The sloping nose of an outdoor sweeper has an opening through which fitters reach the machine bay, and it needs a rainproof closure. The opening is a trapezium, 568 mm wide at the top, 638 mm at the bottom and 165 mm high, with corners rounded to 9.5 mm. Behind it lies a welded frame with a central window of 490 × 112 mm. A foam seal, 1.5 mm thick and squeezed to 1 mm, covers the frame's rim, which can take M4 nuts wherever they are wanted. The closure also carries a glued oval badge of 110 × 58 mm, is painted like the shell, and should open only with a tool. 150 a year.

Since the frame behind gives the support, a flat plate is enough. I cut it by laser from 1.5 mm DC01, the kind of sheet that takes the shell's paint well, with no bends at all.

Its outline follows the opening with an even seam of 1.5 mm, which makes it 566 mm wide at the top, 634 mm at the bottom and 162 mm high, with 8 mm corners. That gap absorbs paint and small errors in the welded nose.

The foam only seals if it is pressed all round. So there are eight M4 screws, four along each long edge, no more than 193 mm apart. Their 4.5 mm holes lie 11 to 12 mm from the edge, near the middle of the 25 mm rim, with foam on both sides. The middle stays free of holes for the badge.

The model, in CadQuery:

```python
"""Service panel."""

import cadquery as cq

SIDES = (1, -1)  # left, right
CLEAR = {3: 3.4, 4: 4.5, 5: 5.5, 6: 6.6, 8: 9, 10: 11, 12: 13.5, 16: 17}  # clearance holes; tapped holes are drawn at the thread's size
SKIN = 1.5
PANEL = [(-283, -18), (283, -18), (317, -180), (-317, -180)]  # the service panel, from the top of the upper nose
PANEL_SCREWS = [(s * x, v) for s in SIDES for x, v in ((260, -29), (87, -29), (287, -168), (94, -168))]


panel = (
    cq.Workplane("XY")
    .polyline(PANEL)
    .close()
    .extrude(SKIN)
    .edges("|Z")
    .fillet(8)
    .faces(">Z")
    .workplane(origin=(0, 0, 0))
    .pushPoints(PANEL_SCREWS)
    .hole(CLEAR[4])
)

result = panel
```
